- Two of these, facing each other, hold ceramic plates one above another in an upright magazine.
- Datum: the magazine's centre plane and the top of its foot plate.
- Plates: 101.6 mm square, 0.8 mm thick, 31 g, wet on top. They slide in and out along the magazine's 130 mm length.
- 50 places, 5 mm apart; the lowest plate's underside is 18.5 mm above the datum. The magazine must work either end up.
- Foot and top plates lie 284 mm apart. Their holes for M4 screws are 52.25 mm from the centre plane and 50 mm to each side of mid-length; the screws reach 8 mm in.
- Room: outward to 60 mm from the centre plane, and 130 mm long.
- Load: 50 plates, and a 100 N clamp on top shared by both sides.
- 400 a year.

Each plate rests on two ledges, with 1.2 mm free above it. The slots are 3 mm deep and 2 mm high. Their floors lie 51.25 mm from the centre plane, so a plate has 0.45 mm of play at each edge, and even when pushed fully aside it keeps 2.1 mm on the far ledge. The ribs between slots are 3 mm thick.

The wall is 8 mm: 5 mm remain behind the slots, and an M4 thread in the middle has 2 mm of metal each side. Threads are 10 mm deep, and drill points end at 12 mm, short of the first slot at 18.5.

The slots sit midway between the ends, so either end can be the foot.

The section is constant along the 130 mm, which suggests extrusion. But 400 pieces need only 52 m of a 284 mm wide profile a year, too little to pay for a die. The slots are milled straight through 6061-T6 plate.

The model, in build123d:

```python
"""Magazine side. y = 0 is its inner face, 48.25 mm from the magazine's centre plane, and +y points outward; z = 0 is the top of the foot plate."""

from build123d import *

UP = (0, 0, 1)
DOWN = (0, 0, -1)
PITCH = {3: 0.5, 4: 0.7, 5: 0.8, 6: 1, 8: 1.25, 12: 1.75, 16: 2}


def span(middle, width):
    return (middle - width / 2, middle + width / 2)


def mid(ends):
    return sum(ends) / 2


def size(ends):
    return ends[1] - ends[0]


def grid(*axes):
    xs, ys, zs = [a if isinstance(a, (tuple, list, range)) else [a] for a in axes]
    return [(x, y, z) for x in xs for y in ys for z in zs]


MAG_L = 130
MAG_H = 300
MAG_T = 8
SLOTS, SLOT_PITCH, SLOT_H, SLOT_DEEP = 50, 5, 2, 3
FIRST_SLOT = (MAG_H - (SLOTS - 1) * SLOT_PITCH - SLOT_H) / 2  # the slots are centred, so a magazine may stand on either end
SLOT_Z = FIRST_SLOT - MAG_T + SLOT_H / 2
MAG_SCREW_X = 100
CUT = Mode.SUBTRACT
BASED = (Align.CENTER, Align.CENTER, Align.MIN)


def block(x, y, z, mode=Mode.ADD):
    with Locations((mid(x), mid(y), mid(z))):
        Box(size(x), size(y), size(z), mode=mode)


def along(points, way):
    return Locations(*[Plane(p, z_dir=way).location for p in points])


def round_(d, length, points=((0, 0, 0),), way=UP, mode=Mode.ADD):
    with along(points, way):
        Cylinder(d / 2, length, align=BASED, mode=mode)


def bore(d, depth, points=((0, 0, 0),), way=UP):
    round_(d, depth, points, way, CUT)


def thread(d, depth, points, way):
    """A blind thread, drilled three pitches deeper."""
    bore(d, depth, points, way)
    core = round(d - PITCH[d] + 0.001, 1)
    bore(core, depth + 3 * PITCH[d], points, way)


high = MAG_H - 2 * MAG_T
with BuildPart() as side:
    block(span(0, MAG_L), (0, MAG_T), (0, high))
    with Locations(*grid(0, SLOT_DEEP / 2, [SLOT_Z + k * SLOT_PITCH for k in range(SLOTS)])):
        Box(MAG_L, SLOT_DEEP, SLOT_H, mode=CUT)
    thread(4, 10, grid(span(0, MAG_SCREW_X), MAG_T / 2, 0), UP)
    thread(4, 10, grid(span(0, MAG_SCREW_X), MAG_T / 2, high), DOWN)

result = side.part
```
